Vacuum must pass from a fixed housing into a spindle that turns at 60 rpm. This part surrounds the spindle between its bearings and joins the two without touching the spindle. Depths in mm, down from the upper bearing's underside.

- Spindle: 15 h6 from 2 to 46.5, with a 2.5 cross hole at 25. All errors together may set it 0.035 off the part's axis.
- Housing bore: 35 down to 3, 31 to 8.5, 30 from 10 to 38.5, 28 (G6) below 41, with cones between. The 30 bore is also G6.
- Housing holes, 2.5 across: vacuum at 37, filtered air at 6.5. Filtered air also enters below the part.
- The upper bearing's outer ring (35) is clamped down on the part. A wave washer, 27.6 across, pushes up at 46.6 with 40 N.
- Vacuum is 41 kPa below atmosphere; leakage must stay under 10 l/min.
- No rust, no wear dust. 60 a year.

Nothing may rub, so the seal is a narrow gap. The bore is 15.08, 0.04 a side, which still clears a spindle 0.035 off centre. Leakage grows with the cube of the gap: twice the gap would leak about eight times as much. On each side of a ring channel, 4 mm wide, the gap runs for about 19 mm. The channel meets the spindle's cross hole at every angle.

Outside, lands of 28 and 30 mm carry one O-ring each. The lower ring passes the vacuum port inside the wider bore without touching it. Between the rings, a 1 mm annulus joins the port to the part's own cross hole.

A 3 mm flange sits on the housing's shoulder, under the bearing. Below it, a 22 mm neck and four holes lead filtered air to the gap's upper end.

It is turned from 303 stainless and drilled. Bore and lands are then ground in one holding, which keeps the gap even.

CAD program (build123d, mm):

```python
"""Seal gland. The spacer between the outer rings, and a gap seal that doesn't rub. Its ring channel joins the housing's port to the spindle at every angle.

Heights named _Z are the product's, rising, with the upper bearing's underside at 132. The solid's origin is on the axis at the part's lower end, 46.6 below that underside.
"""

import math
from build123d import *

EDGE = 0.5  # chamfer on handled edges and lead-ins
BREAK = 0.3  # chamfer at the bore's lower end
GROOVE_W = 2
UPPER_BEARING = (17, 35, 10)  # 6003-2RS: bore, outside, width
LOWER_BEARING = (12, 28, 8)  # 6001-2RS
UPPER_BEARING_Z, LOWER_BEARING_Z = 132, 76
LOWER_BEARING_TOP = LOWER_BEARING_Z + LOWER_BEARING[2]
LAND_D = 15
UNDERCUT, UNDERCUT_W = 0.5, 1.1  # the grinding wheel's run-out at the step between the lands
WAVE_H = 1.4
PASSAGE_D = 2.5
GLAND_Z = LOWER_BEARING_TOP + WAVE_H
GLAND_FLANGE_T, GLAND_FLANGE_PLAY, GLAND_RECESS_D, GLAND_RECESS_H = 3, 0.2, 29, 1
GLAND_MOUTH_D, GLAND_LEAD = 19, 3
SEAL_GAP = 0.04  # all round the spindle, for 19 on each side of the ring channel; both faces are ground
CHANNEL_Z, CHANNEL_W, CHANNEL_D = 107, 4, 17.5
GLAND_LANDS, GLAND_STEP_Z = (LOWER_BEARING[1], 30), 111  # lower, upper: the lower O-ring passes the port in the wider bore, untouched
SEAL_Z = (88.5, 115)
SEAL_DEPTH = 1.2  # 20% squeeze of the O-rings' 1.5 cord
NECK_D, NECK_Z, NECK_HOLE_PCD = 22, 124, 25  # under the gland's flange: it leads the filtered air to the gap at every angle
DOWN = (Align.CENTER, Align.CENTER, Align.MAX)
CUT = Mode.SUBTRACT


def polar(radius, angle):
    return radius * math.cos(math.radians(angle)), radius * math.sin(math.radians(angle))


def bolt_circle(pcd, count, start=45):
    return [polar(pcd / 2, start + k * 360 / count) for k in range(count)]


def facing(point, way):
    """A place on a face whose outward normal is way."""
    return Plane(point, x_dir=(0, 1, 0) if way[0] else (1, 0, 0), z_dir=way).location


def on_top(points, z):
    return [Pos(x, y, z) for x, y in points]


def half_section(points, z0=0):
    """Half the section of a turned piece, from (diameter, height) pairs; z0 becomes its origin."""
    with BuildSketch(Plane.XZ) as section:
        with BuildLine():
            Polyline([(d / 2, z - z0) for d, z in points], close=True)
        make_face()
    return section.sketch


def groove(face_d, root_d, z, width):
    """The four corners of a turned groove, rising."""
    return [(face_d, z - width / 2), (root_d, z - width / 2), (root_d, z + width / 2), (face_d, z + width / 2)]


def undercut(journal_d, shoulder_z):
    return groove(journal_d, journal_d - UNDERCUT, shoulder_z - UNDERCUT_W / 2, UNDERCUT_W)[:3]


def flat_hole(d, depth):
    Cylinder(d / 2, depth, align=DOWN, mode=CUT)


NECK_HOLES = bolt_circle(NECK_HOLE_PCD, 4)

(lower, upper), bore, flange = GLAND_LANDS, LAND_D + 2 * SEAL_GAP, UPPER_BEARING[1] - GLAND_FLANGE_PLAY
top, flange_z, mouth_z = UPPER_BEARING_Z, UPPER_BEARING_Z - GLAND_FLANGE_T, UPPER_BEARING_Z - GLAND_RECESS_H
seats = [groove(land, land - 2 * SEAL_DEPTH, z, GROOVE_W) for land, z in zip(GLAND_LANDS, SEAL_Z)]
section = half_section([
    (bore + 2 * BREAK, GLAND_Z), (lower - EDGE, GLAND_Z), (lower, GLAND_Z + EDGE), *seats[0], *undercut(lower, GLAND_STEP_Z),
    (upper - EDGE, GLAND_STEP_Z), (upper, GLAND_STEP_Z + EDGE), *seats[1], (upper, NECK_Z), (NECK_D, NECK_Z), (NECK_D, flange_z), (flange, flange_z), (flange, top),
    (GLAND_RECESS_D, top), (GLAND_RECESS_D, mouth_z), (GLAND_MOUTH_D, mouth_z), (bore, mouth_z - GLAND_LEAD),
    *reversed(groove(bore, CHANNEL_D, CHANNEL_Z, CHANNEL_W)), (bore, GLAND_Z + BREAK)], GLAND_Z)
with BuildPart() as gland:
    revolve(section, Axis.Z)
    with Locations(facing((0, upper / 2, CHANNEL_Z - GLAND_Z), (0, 1, 0))):
        flat_hole(PASSAGE_D, upper)
    with Locations(on_top(NECK_HOLES, mouth_z - GLAND_Z)):
        flat_hole(PASSAGE_D, GLAND_FLANGE_T)

result = gland.part
```
